- The visible upper body of a robot mower. It needn't be watertight, but it is hosed and stands in the sun.
- Datum: centreline x, drive axle y, lawn z.
- Wheels: 224 mm across, axle at z 112, x ±168 to ±216.
- A sealed housing rises through the middle: 262 mm wide, y -66 to 441, corners R62 behind and R90 in front.
- Supports: (±152, -92) at z 202; (±173, 180) and (±173, 305) at z 150. Each is open from below.
- Panels beneath end at z 176 at the tail and z 128 at the sides and front. The front one is a bumper with its face at y 485; it slides back 12 mm.
- Antenna: foot 46 mm across at (-103, -99), z 213, thread M12. The foot drains through a 4 mm hole at (-89.4, -92.7).
- Two 3 mm rain-sensing pins at (100, -102) and (100, -88); a drop has to bridge them.
- 50,000 a year. A branch may hold it against 160 N of drive.

This is a large, curved, visible skin, so it is injection moulded in PC-ABS with its outside in the cavity, and painted. The wall is 4 mm.

Its lower edge follows the panels beneath and leaves a 0.5 mm seam over the fixed ones. Arches of 118 mm radius clear the tyres by 6 mm. The nose ends at y 472, 13 mm behind the bumper's top edge, so the bumper's 12 mm stroke stays free. The opening in the middle clears the housing by more than 1.5 mm.

Six posts inside stand on the supports and take screws from below, so no head shows. A branch's 160 N is 27 N a screw. The antenna gets a flat seat, a 12.4 mm hole and a 5 mm drain beside it. Round the rain pins a dish, 9 mm wide, holds a drop that would otherwise run off the slope. The skin rises 5 mm from one pin to the other, so in a dish that followed it, 0.8 mm deep, water would stand for only about 2 mm at the lower end, and the pins are 14 mm apart. The dish therefore has a level floor 0.8 mm below its lowest rim, with 3 mm of wall round and under it, and both pins are seated on that floor.

The model, in build123d:

```python
"""Shell."""

import math
from functools import cache
from build123d import *

WALL, THIN = 4, 3  # the skin; the floor under the antenna, and the rain dish's walls and floor
DRAFT, CORE_DRAFT = 1, 0.6
PILOT = {2.9: 2.3, 3.5: 2.8, 4.2: 3.3}  # cored holes for thread-forming screws
CUT = Mode.SUBTRACT
WHEEL_R = 112
AXLE_Z = WHEEL_R
ARCH_R, TAIL_SEAM, SIDE_SEAM, SEAM_GAP = 118, 176, 128, 0.5
SHELL = [
    ((0, -140, 173), (0, -134, 209), (0, -72, 235), 0.9),
    ((55, -139, 173), (48, -133, 209), (36, -72, 235), 0.9),
    ((110, -133, 173), (91, -129, 210), (67, -71, 235), 0.9),
    ((154, -124, 173), (124, -119, 213), (90, -67, 235), 0.9),
    ((186, -115, 173), (146, -107, 217), (107, -59, 235), 0.9),
    ((205, -106, 177), (161, -93, 221), (118, -48, 235), 0.9),
    ((210, -86, 200), (172, -74, 227), (128, -32, 234), 0.8),
    ((210, -52, 224), (179, -46, 236), (134, -12, 233), 0.6),
    ((210, -6, 237), (182, -6, 242), (137, 15, 231), 0.3),
    ((210, 44, 231), (183, 42, 238), (137, 50, 227), 0.2),
    ((210, 86, 206), (184, 88, 215), (137, 90, 222), 0.2),
    ((210, 114, 172), (186, 123, 189), (137, 125, 216), 0.2),
    ((209, 132, 137), (188, 151, 173), (137, 157, 211), 0.2),
    ((206, 166, 124), (188, 184, 169), (137, 190, 206), 0.2),
    ((204, 215, 124), (188, 224, 167), (137, 226, 201), 0.2),
    ((204, 270, 124), (188, 272, 164), (137, 268, 196), 0.2),
    ((202, 325, 124), (186, 322, 162), (137, 314, 190), 0.2),
    ((190, 380, 124), (177, 374, 161), (136, 362, 185), 0.3),
    ((161, 422, 124), (150, 416, 161), (121, 406, 182), 0.3),
    ((115, 454, 124), (108, 448, 162), (86, 434, 181), 0.4),
    ((58, 469, 124), (55, 464, 162), (45, 447, 181), 0.4),
    ((0, 472, 124), (0, 467, 162), (0, 448, 181), 0.4),
]
SHELL_FOOT = 110
REAR_POST, REAR_POST_Z = (152, -92), 202  # the shell stands on two towers and four ears
SHELL_EARS, EAR_CORES = [(173, 180), (173, 305)], (30, 20)  # and how deep the shell's posts on them are cored
ANTENNA_AT = (-103, -99)
ANTENNA_SEAT = 213
SOCKET_D = 46
SOCKET_TURN = 25
SOCKET_DRAIN = 15  # from the antenna's axis
RAIN_AT = [(100, -102), (100, -88)]
RAIN_DISH = (9, 0.8)  # the width of its floor, and how deep water stands on it
CANOPY_X = 131
CANOPY_Y = (-66, 441)
CANOPY_R = (62, 90)
RIM_Z = 150


def tan(angle):
    return math.tan(math.radians(angle))


def polar(r, angle):
    return r * math.cos(math.radians(angle)), r * math.sin(math.radians(angle))


def both(points):
    """Places on the right, and their mirror images."""
    return [(side * p[0], *p[1:]) for p in points for side in (1, -1)]


def outline(corners, grow=0):
    """A face through corners (x, y) or (x, y, radius), counter-clockwise; grow moves all its edges outward."""
    edges, ends = [], []
    for k, (x, y, *r) in enumerate(corners):
        p = Vector(x, y)
        a, b = (p - Vector(*corners[k - 1][:2])).normalized(), (Vector(*corners[(k + 1) % len(corners)][:2]) - p).normalized()
        turn = math.atan2(a.cross(b).Z, a.dot(b))
        p += Vector(a.Y + b.Y, -a.X - b.X) * (grow / (1 + a.dot(b)))
        radius = max(r[0] + math.copysign(1, turn) * grow, 0.5) if r and r[0] else 0
        reach = radius * math.tan(abs(turn) / 2)
        ends.append((p - a * reach, p + b * reach))
        edges.append(Edge.make_tangent_arc(ends[-1][0], a, ends[-1][1]) if radius else None)
    lines = [Edge.make_line(ends[k - 1][1], ends[k][0]) if (ends[k - 1][1] - ends[k][0]).length > 1e-6 else None for k in range(len(ends))]
    face = Face(Wire([e for pair in zip(lines, edges) for e in pair if e]))
    return face if face.normal_at().Z > 0 else -face


def oblong(x, y0, y1, r=0, grow=0, at=0):
    """A face from -x to x about at, and from y0 to y1; r may differ at the two ends."""
    r0, r1 = r if isinstance(r, tuple) else (r, r)
    return outline([(at + x, y0, r0), (at + x, y1, r1), (at - x, y1, r1), (at - x, y0, r0)], grow)


def prism(face, z0, z1, draft=DRAFT):
    """A face carried from z0 to z1; it narrows on the way by its draft."""
    way = Vector(0, 0, abs(z1 - z0))
    solid = Solid.extrude_taper(face, way, draft) if draft else Solid.extrude(face, way)
    return Pos(0, 0, z0) * (solid if z1 > z0 else solid.mirror(Plane.XY))


def pin(d, z0, z1, at=(0, 0), draft=0):
    """Round, d across at z1, and wider toward z0 by its draft."""
    base, h = Plane((*at, z0), x_dir=(1, 0, 0), z_dir=(0, 0, z1 - z0)), abs(z1 - z0)
    return Solid.make_cone(d / 2 + h * tan(draft), d / 2, h, base) if draft else Solid.make_cylinder(d / 2, h, base)


def pilot(screw, mouth, floor, at):
    """The cored hole for a thread-forming screw, with its lead-in."""
    way = math.copysign(1, floor - mouth)
    r = PILOT[screw] / 2 + 0.05
    return Pos(*at) * Solid.revolve(lathe([(0, mouth), (r + 0.4, mouth), (r, mouth + 0.6 * way), (r - abs(floor - mouth) * tan(CORE_DRAFT), floor), (0, floor)]), 360, Axis.Z)


def lathe(points):
    """Half the section of a round piece, from (radius, z) points."""
    return Plane.XZ * outline(points)


def side_view(face, half):
    """A face drawn in (y, z), carried across from -half to half."""
    return Solid.extrude(Plane.YZ.offset(-half) * face, (2 * half, 0, 0))


def ribs(stations, foot, inset):
    """The points of a skin, rib by rib: foot, hem, flank, shoulder, deck, inner edge and ledge, moved inward by inset."""
    grid = []
    for *points, sharp in stations:
        hem, shoulder, edge = map(Vector, points)
        way, inward = (edge - hem).normalized(), Vector(edge.X - shoulder.X, edge.Y - shoulder.Y).normalized()
        flank = (shoulder - way * ((shoulder - hem).length / 2)) * (1 - sharp) + (hem + shoulder) * (sharp / 2)
        deck = shoulder + way * ((edge - shoulder).length / 2)
        bow = lambda a, b, c: [a * (1 - t) ** 2 + b * (2 * t * (1 - t)) + c * t * t for t in (0.25, 0.5, 0.75, 1)]
        grid.append([hem, *bow(hem, flank, shoulder), *bow(shoulder, deck, edge), edge + inward * 12])
    for i, rib in enumerate(grid):
        before, after = grid[max(i - 1, 0)][-1], grid[min(i + 1, len(grid) - 1)][-1]
        out = Vector(after.Y - before.Y, before.X - after.X).normalized() if 0 < i < len(grid) - 1 else Vector(0, 1 if i else -1)
        rib[:0] = [Vector(rib[0].X, rib[0].Y, foot) + out * ((rib[0].Z - foot) * tan(1.5))]
    curves = [half_ring([rib[j] for rib in grid]) for j in range(len(grid[0]))]
    moved = []
    for i, rib in enumerate(grid):
        moved.append([])
        for j, p in enumerate(rib):
            along = Vector(curves[j].geom_adaptor().DN(i, 1))
            a, b = (along.cross(rib[k + 1] - rib[k]).normalized() for k in (max(j - 1, 0), min(j, len(rib) - 2)))
            q = p - (a + b) * (inset / (1 + a.dot(b)))
            moved[-1].append(Vector(q.X, q.Y, foot) if j == 0 else q)
    return moved


def half_ring(points):
    ways = [Vector(points[1].X), Vector(-points[-2].X)]
    return Edge.make_spline(points, ways, parameters=list(range(len(points))), scale=False)


def hull(stations, foot, inset=0, top=270):
    """The solid under a skin; inside the ledge it rises to a flat top, which the opening takes away."""
    grid = ribs(stations, foot, inset)
    rings = [half_ring([rib[j] for rib in grid]) for j in range(len(grid[0]))]
    rings.append(half_ring([Vector(rib[-1].X * 0.9, 170 + (rib[-1].Y - 170) * 0.95, top - inset) for rib in grid]))
    faces = [f for a, b in ((0, 1), (1, 5), (5, 9), (9, 10), (10, 11)) for f in Shell.make_loft([Wire([e]) for e in rings[a:b + 1]], b - a == 1).faces()]
    caps = [Face(Wire([e, e.mirror(Plane.YZ)])) for e in (rings[0], rings[-1])]
    return Solid(Shell(faces + [f.mirror(Plane.YZ) for f in faces] + caps))


@cache
def shell_body(inset=0):
    return hull(SHELL, SHELL_FOOT - inset, inset)


def under_seam():
    """All below the silver shell's lower edge: tail seam, wheel arch and side seam."""
    tail, side = TAIL_SEAM + SEAM_GAP, SIDE_SEAM + SEAM_GAP
    a, b = (-math.sqrt(ARCH_R ** 2 - (tail - AXLE_Z) ** 2), tail), (math.sqrt(ARCH_R ** 2 - (side - AXLE_Z) ** 2), side)
    steps = side_view(outline([(-300, 0), (600, 0), (600, side), b, a, (-300, tail)]), 300)
    arch = side_view(Face(Wire([Edge.make_line(b, a), Edge.make_three_point_arc(a, (0, AXLE_Z + ARCH_R), b)])), 55)
    return steps.fuse(Pos(245, 0) * arch, Pos(-245, 0) * arch).clean()


def dish_plan(grow=0):
    """The level floor on which both rain pins are seated."""
    return oblong(RAIN_DISH[0] / 2, RAIN_AT[0][1] - 5, RAIN_AT[1][1] + 5, 4, grow, at=RAIN_AT[0][0])


# Water runs out over the lowest place of the dish's rim, so the floor is measured from there
dish_rim = min(e.bounding_box().min.Z for e in (prism(dish_plan(), 200, 240, 0) - shell_body()).edges())
dish_floor = dish_rim - RAIN_DISH[1]
posts = [(p, REAR_POST_Z, 18) for p in both([REAR_POST])] + [(p, RIM_Z, deep) for ear, deep in zip(SHELL_EARS, EAR_CORES) for p in both([ear])]
with BuildPart() as part:
    add(shell_body())
    add(shell_body(WALL), mode=CUT)
    inside = [pin(2 * 4.2, 240, z, p, 0.5) for p, z, _ in posts]
    inside += [pin(SOCKET_D + 7, 240, ANTENNA_SEAT - THIN, ANTENNA_AT, 2), *(pin(8, 240, dish_floor - 10, p, DRAFT) for p in RAIN_AT)]
    add((shell_body(WALL / 2) & Compound(inside)).solids())
    add((shell_body(WALL / 2) & prism(dish_plan(THIN), dish_floor - THIN, 240, -2)).solids())  # the rain dish's walls and floor
    add([under_seam(), prism(oblong(CANOPY_X, CANOPY_Y[0], CANOPY_Y[1] + 3.5, CANOPY_R, 0.6), 100, 300, 0)], mode=CUT)
    add([pilot(4.2, z, z + deep, p) for p, z, deep in posts], mode=CUT)
    add([pin(SOCKET_D + 1, 250, ANTENNA_SEAT, ANTENNA_AT, 2), prism(dish_plan(), dish_floor, 240, -2)], mode=CUT)
    add([pin(12.4, 200, 250, ANTENNA_AT), Pos(*ANTENNA_AT) * pin(5, 200, 250, polar(SOCKET_DRAIN, SOCKET_TURN)), *(pin(3.1, 200, 250, p) for p in RAIN_AT)], mode=CUT)

result = part.part
```
